- Seals and holds the place where an air tube enters a soft finger actuator.
- Datum: top of the actuator's base, where its bending length starts; distances run back from there.
- Actuator root: 13 mm wide, 9.5 mm high, from 0.5 to 9 mm, silicone. Under it the base, 20 mm wide and 4 mm thick, ends at 9 mm.
- A woven sheet stands out of the base to 13 mm, its top 2 mm below the datum.
- Nylon nipple, centred 5.3 mm up: flange 7 mm across, from 9 to 11 mm. Behind it, 4 mm polyurethane tube, which bears 60 °C.
- An elastic tie lies just ahead of the root and must stay free.
- The whole slides on the back of a glove, 4 mm below the datum. A guide ribbon, 6 mm wide, runs along the glove under the block, its top 3.1 mm below the datum.
- Height above the datum: at most 15 mm.
- Proof pressure 1.5 bar; 250 a year.

Root, flange, sheet and tube have four different shapes, and a separate cover would leave a leak path round each. I pour silicone round them in a mould instead, with nipple and tube already in place. It bonds to the silicone root and locks behind the flange. The cure stays at 60 °C or below because of the tube.

The block is 16.5 mm long, 19 mm wide and 11.5 mm high above the base. That puts 3 mm of silicone beside the root and 2 mm over it. The tube is held for 6 mm. The front face stops 0.5 mm behind the bending length, which leaves room for the tie.

Behind the base the block reaches down to the sheet's upper face, so a pull on the tube also goes into the cloth. Its underside stays 2 mm clear of the glove and 1.1 mm clear of the ribbon, and doesn't drag. The outer top and rear edges have a 1 mm radius.

CAD program (build123d, mm):

```python
"""Inlet block. A second pour, round the actuator's root with nipple and tube in place, down to the sheet's tail. Its origin is slot 0, the brief's datum, in the middle of the width. X runs to the fingertip, so the block lies at negative X; Z runs away from the finger."""

from build123d import *

ROOT_L = 9  # the actuator's root (the spigot) and the base end so far behind slot 0
ROOT_GAP = 0.5  # the block stands so far behind slot 0, and leaves room for the tie
SPIGOT_W, SPIGOT_H = 13, 9.5
BASE_T = 4
SHEET_DEPTH = 2
BLOCK_L, BLOCK_W, BLOCK_H, BLOCK_EDGE = 17, 19, 11.5, 1
INLET_Z = 5.3
FLANGE_D, FLANGE_T = 7, 2
TUBE_D = 4
TUBE_IN_BLOCK = BLOCK_L - ROOT_L - FLANGE_T
UP = (Align.CENTER, Align.CENTER, Align.MIN)


def inlet_plane(x):
    """Square to the tube and centred on it, so far from slot 0."""
    return Plane.YZ.offset(x).shift_origin((x, 0, INLET_Z))


with BuildPart() as block:
    with Locations((-ROOT_GAP, 0, -SHEET_DEPTH)):
        Box(BLOCK_L - ROOT_GAP, BLOCK_W, BLOCK_H + SHEET_DEPTH, align=(Align.MAX, Align.CENTER, Align.MIN))
    fillet(block.faces().sort_by(Axis.Z)[-1].edges() + block.edges().filter_by(Axis.Z).group_by(Axis.X)[0], BLOCK_EDGE)
    Box(2 * ROOT_L, 2 * BLOCK_W, BASE_T, align=(Align.CENTER, Align.CENTER, Align.MAX), mode=Mode.SUBTRACT)
    Box(2 * ROOT_L, SPIGOT_W, SPIGOT_H, align=UP, mode=Mode.SUBTRACT)
    for d, x, length in ((TUBE_D, -BLOCK_L, TUBE_IN_BLOCK), (FLANGE_D, -ROOT_L - FLANGE_T, FLANGE_T)):
        with Locations(inlet_plane(x)):
            Cylinder(d / 2, length, align=UP, mode=Mode.SUBTRACT)

result = block.part
```
